Please design the hatch over a drone's battery bay; it also holds up the weather mast. Heights are from the hull's datum, radii from its centre.

The hull's rim is at height 54 mm, radius 175 mm. Inside it a coaming rises to 62 mm, leaning in from radius 170 to 164 mm. A 4 mm sponge cord lies on the rim against the coaming, and the hatch's wall is to squeeze it there by a third. The battery packs reach height 84 mm, with corners at radius 147 mm. Two latch keepers go on at height 71 mm, front and rear, each with two 3 mm rivets 16 mm apart.

In the middle a 28 mm mast passes through. Its foot is 62 mm across and stands on a 1 mm foam gasket, with four M4 screws on a 50 mm circle into a metal ring of the same outside diameter below. The screws are evenly spaced, the first 15 degrees anticlockwise from the nose, seen from above. A hard landing pushes the mast's foot sideways with about 80 N.

It is lifted off by hand at every battery change, in rain too. We build 60 a year.

The hatch is handled every flight and must shed rain, so I make it one closed shell of PC-ABS, 1.3 mm thick, thermoformed, drilled and painted. At this size and 60 a year, one forming tool is enough.

From the rim the wall rises steeply past the packs' corners, then flattens toward the crown at 124 mm. The crown is a true flat 72 mm across, so the 62 mm foot and the ring below both bear fully. The foot's soft gasket clamps only lightly, so the mast's side push may shift the foot until its screws bear on their holes. Even on one hole, 80 N over 4 x 1.3 mm is 15 MPa, and PC-ABS yields at about 50 MPa. The mast's own hole is 29 mm, half a millimetre clear all round.

The lower edge is cut at 54.8 mm. That 0.8 mm gap to the hull's rim makes the latches pull on the sponge cord and not on plastic against plastic.

The profile narrows all the way up, so the dome draws straight off its tool. Rivet holes are drilled square to the skin.

CAD program (CadQuery, mm):

```python
"""Dome."""

import math

import cadquery as cq

CLEAR_M4 = 4.5
DIAGONALS = (45, 135, 225, 315)
DOME_WALL = 1.3
SEAM = 54
CROWN = 124
DOME = [(174.5, SEAM, 124), (163, 70.5, 127), (148, 86.5, 140), (120, 105, 154), (80, 119, 167), (36, CROWN, 180)]
SEAM_GAP = 0.8
LATCH_BEARINGS = (180, 0)
KEEPER_H = 71
RIVETS = [(0, -8), (0, 8)]
RIVET_HOLE = 3.1
MAST_D = 28
MAST_TURN = -120
FOOT_PCD = 50


def heading(degrees):
    return cq.Vector(math.cos(math.radians(degrees)), math.sin(math.radians(degrees)))


def outline(rows, wall=0.0):
    """Points and end tangents of the smooth curve through the rows, or of the one a wall's thickness inside it."""
    curve = cq.Edge.makeSpline([cq.Vector(r, z) for r, z, _ in rows], [heading(slope) for *_, slope in rows])
    points = []
    for k in range(17):
        way = curve.tangentAt(k / 16)
        points.append(curve.positionAt(k / 16) + cq.Vector(-way.y, way.x) * wall)
    return points, [curve.tangentAt(0), curve.tangentAt(1)]


def bowl(rows, wall=0.0, before=4):
    """A body of revolution, its outline led in by a straight."""
    points, tangents = outline(rows, wall)
    start, end = points[0] - tangents[0] * before, points[-1]
    return (
        cq.Workplane("YZ")
        .moveTo(0, start.y)
        .lineTo(start.x, start.y)
        .lineTo(points[0].x, points[0].y)
        .spline(points[1:], tangents=tangents, includeCurrent=True)
        .lineTo(0, end.y)
        .close()
        .revolve(360, (0, 0, 0), (0, 1, 0))
    )


def on_skin(rows, bearing, height):
    """A plane on hull or dome: z points outward, x up the slope."""
    curve = cq.Edge.makeSpline(*outline(rows))
    t = min((k / 200 for k in range(201)), key=lambda t: abs(curve.positionAt(t).y - height))
    at, way = curve.positionAt(t), curve.tangentAt(t)
    plane = cq.Plane((at.x, 0, at.y), (way.x, 0, way.y), (way.y, 0, -way.x))
    return cq.Plane(cq.Location((0, 0, 0), (0, 0, bearing)) * cq.Location(plane))


dome = (
    bowl(DOME)
    .cut(bowl(DOME, DOME_WALL))
    .cut(cq.Workplane("XY").box(400, 400, SEAM + SEAM_GAP, centered=(True, True, False)))
)

for bearing in LATCH_BEARINGS:
    keeper = cq.Workplane(on_skin(DOME, bearing, KEEPER_H))
    dome = dome.cut(keeper.pushPoints(RIVETS).circle(RIVET_HOLE / 2).extrude(-3 * DOME_WALL))

crown = cq.Workplane("XY", origin=(0, 0, CROWN))
foot_holes = (
    crown.polarArray(FOOT_PCD / 2, MAST_TURN + DIAGONALS[0], 360, len(DIAGONALS))
    .circle(CLEAR_M4 / 2)
    .extrude(-3 * DOME_WALL)
)
mast_hole = cq.Workplane("XY", origin=(0, 0, CROWN)).circle((MAST_D + 1) / 2).extrude(-3 * DOME_WALL)

result = dome.cut(foot_holes).cut(mast_hole)
```
